- Frames the camera in a robot's helmet and holds camera and window in line.
- The optical axis points 16° upward. The helmet, 1.6 mm thick and curved, leaves its mould horizontally, and the surround's seat is formed in it on that pull.
- Camera: 8.5 mm square, with a 4.2 mm lens barrel that stands 0.9 mm out of its front.
- Window: clear, 1 mm thick, 10 mm high, 7.4 mm wide at the bottom and 9 at the top. Black tape behind it, 0.2 mm thick, has a 4.5 mm aperture.
- The helmet has room for a seat 20 mm across.
- All is fitted before the helmet closes: window from the front, camera from behind. 30,000 a year.

One PC-ABS moulding carries both the window and the camera, so their alignment does not depend on the helmet. It is bonded into the helmet as a tapered plug, 16.6 mm high and 12.6 to 16 mm wide in outline.

The taper is 18° a side. The helmet's pull lies 16° off the optical axis, so the least favourable flank of the seat still has 2° of draft.

In front, a pocket takes the window with 0.1 mm all round, and its sides then flare by 48° to open the view. A 1.2 mm floor with a 4.5 mm hole separates window and camera. The lens barrel reaches 0.9 mm into it and stays 0.3 mm short of the tape.

Two small cheeks behind the floor centre the camera sideways. The front follows the helmet's curve and stands 0.2 mm proud.

The part in CadQuery (millimetres):

```python
"""Camera surround. It is drawn with z along the optical axis, toward the front, and y toward the window's top.
CREST and CAMERA are given in the head's own axes, where z is up and the front is -y."""

import math
import cadquery as cq

BOND = 0.04
VESTIGE = 0.1  # room for what is left of a gate


def sin(angle):
    return math.sin(math.radians(angle))


def cos(angle):
    return math.cos(math.radians(angle))


def tan(angle):
    return math.tan(math.radians(angle))


def outline(corners, z=0.0, inset=0.0):
    """A closed wire through corners (x, y, radius), listed counter-clockwise, with every side moved in by inset."""
    spots, arcs = [cq.Vector(x, y, z) for x, y, _ in corners], []
    for k, spot in enumerate(spots):
        before, after = (spot - spots[k - 1]).normalized(), (spots[(k + 1) % len(spots)] - spot).normalized()
        turn, inward = before.getAngle(after), (after - before).normalized()
        corner = spot + inward * (inset / math.cos(turn / 2))
        radius = corners[k][2] - inset
        leg, rise = radius * math.tan(turn / 2), radius * (1 / math.cos(turn / 2) - 1)
        arcs.append((corner - before * leg, corner + inward * rise, corner + after * leg))
    edges = []
    for arc, following in zip(arcs, arcs[1:] + arcs[:1]):
        edges += [cq.Edge.makeThreePointArc(*arc), cq.Edge.makeLine(arc[2], following[0])]
    return cq.Wire.assembleEdges(edges)


def symmetric(corners):
    """The corners of an outline's +x half, from the bottom up, and their images."""
    return [*corners, *((-x, y, radius) for x, y, radius in reversed(corners))]


def prism(corners, start, end, draft=0.0, inset=0.0):
    """An outline drawn from start to end. It narrows by its draft on the way."""
    base = outline(corners, start, inset)
    if draft:
        solid = cq.Solid.makeLoft([base, outline(corners, end, inset + (end - start) * tan(draft))], True)
    else:
        solid = cq.Solid.extrudeLinear(base, [], cq.Vector(0, 0, end - start))
    return cq.Workplane(obj=solid)


def spaced(points, count):
    """count points at even steps along a run of points."""
    run = [0]
    for a, b in zip(points, points[1:]):
        run.append(run[-1] + math.dist(a, b))
    found = []
    for k in range(count):
        s = run[-1] * k / (count - 1)
        i = min(sum(r <= s for r in run), len(run) - 1)
        share = (s - run[i - 1]) / (run[i] - run[i - 1])
        found.append([a + (b - a) * share for a, b in zip(points[i - 1], points[i])])
    return found


def half_round(fullness, count):
    """Half of a unit outline from +x to -x; a fullness of 2 is a circle, 6 nearly a square."""
    points = []
    for a in range(181):
        x, y = cos(a), sin(a)
        size = (abs(x) ** fullness + abs(y) ** fullness) ** (1 / fullness)
        points.append((x / size, y / size))
    return spaced(points, count)


def skin(rows, inside=0.0, taper=1.0):
    """The front half of a smooth solid along z, guided by rows (z, half width, front, fullness), with its surface moved in by inside.
    It narrows by taper as its draft."""
    levels, steps, past = 26, 25, 0.6
    for _ in range(4):
        rows = [rows[0], *([a + (b - a) * t for a, b in zip(p, q)] for p, q in zip(rows, rows[1:]) for t in (0.25, 0.75)), rows[-1]]
    rings = []
    for z, half, front, fullness in rows[:-1:2] + rows[-1:]:
        arc = half_round(round(fullness, 2), steps)
        rings.append([cq.Vector(-half * u, past - (front + past) * v, z) for u, v in arc])
    low, high, meridians = rows[0][0] + inside, rows[-1][0] - inside, []
    for j in range(steps):
        before, after = max(j - 1, 0), min(j + 1, steps - 1)
        line = []
        for i, ring in enumerate(rings):
            along = rings[min(i + 1, len(rings) - 1)][j] - rings[max(i - 1, 0)][j]
            outward = (ring[after] - ring[before]).cross(along).normalized()
            line.append((ring[j] - outward * inside).toTuple())
        first = max([0, *(i for i, p in enumerate(line) if p[2] <= low)])
        last = min([len(line) - 1, *(i for i, p in enumerate(line) if p[2] >= high)])
        line = line[first:last + 1]
        for end, near, level in ((0, 1, low), (-1, -2, high)):
            share = min((level - line[near][2]) / (line[end][2] - line[near][2]), 1)
            line[end] = (*(b + (a - b) * max(share, 0.01) for a, b in zip(line[end][:2], line[near][:2])), level)
        meridians.append(spaced(line, levels))
    middle, height, width = (rows[0][0] + rows[-1][0]) / 2, (rows[-1][0] - rows[0][0]) / 2 - inside, max(r[1] for r in rows)
    wires = []
    for ring in zip(*meridians):
        ring = [(x, past if k in (0, steps - 1) else y, z) for k, (x, y, z) in enumerate(ring)]
        ring = [cq.Vector(x * (1 + y * tan(taper) / width), y, z + y * tan(taper) * ((z - middle) / height) ** 9) for x, y, z in ring]
        wires.append(cq.Wire.assembleEdges([cq.Edge.makeSpline(ring, parameters=list(range(steps))), cq.Edge.makeLine(ring[-1], ring[0])]))
    return cq.Solid.makeLoft(wires)


CREST = [(19.5, 12, 29, 3), (22.5, 13.5, 34.5, 3.2), (27, 15, 36, 4), (33, 15.5, 35.3, 5), (40, 16.3, 31.5, 6), (47, 16.8, 23, 6), (52.3, 16.8, 13, 5), (54.6, 12, 7, 3.5), (55, 3.5, 2, 2.5)]
CAMERA_TILT = 16
CAMERA = cq.Plane((0, -34.8, 32.4), (1, 0, 0), (0, -cos(CAMERA_TILT), sin(CAMERA_TILT)))
SURROUND, WINDOW = symmetric([(6.3, -8.3, 5.8), (8, 8.3, 5.5)]), symmetric([(3.7, -5, 2.8), (4.5, 5, 2.4)])
SURROUND_BACK = -3.2
WINDOW_SEAT = -2.0
CAMERA_SIZE = 8.5
APERTURE_D = 4.5

surround_seat = prism(SURROUND, SURROUND_BACK, 1.5, -CAMERA_TILT - 2, 1.1)
crest = cq.Workplane(obj=skin(CREST, -0.2).moved(cq.Location(CAMERA).inverse))
ribs = (
    cq.Workplane("XY", origin=(0, 1, SURROUND_BACK))
    .rarray(CAMERA_SIZE + 1.1 + BOND, 1, 2, 1)
    .rect(1.1 - BOND, 5)
    .extrude(-2)
)
aperture = (
    cq.Workplane("XY", origin=(0, 0, SURROUND_BACK))
    .circle(APERTURE_D / 2)
    .extrude(WINDOW_SEAT - SURROUND_BACK)
)

surround = (
    surround_seat.intersect(crest)
    .union(ribs)
    .cut(prism(WINDOW, WINDOW_SEAT, WINDOW_SEAT + 1, inset=-VESTIGE))
    .cut(prism(WINDOW, WINDOW_SEAT + 1, 1, -48, -VESTIGE))
    .cut(aperture)
)

result = surround
```
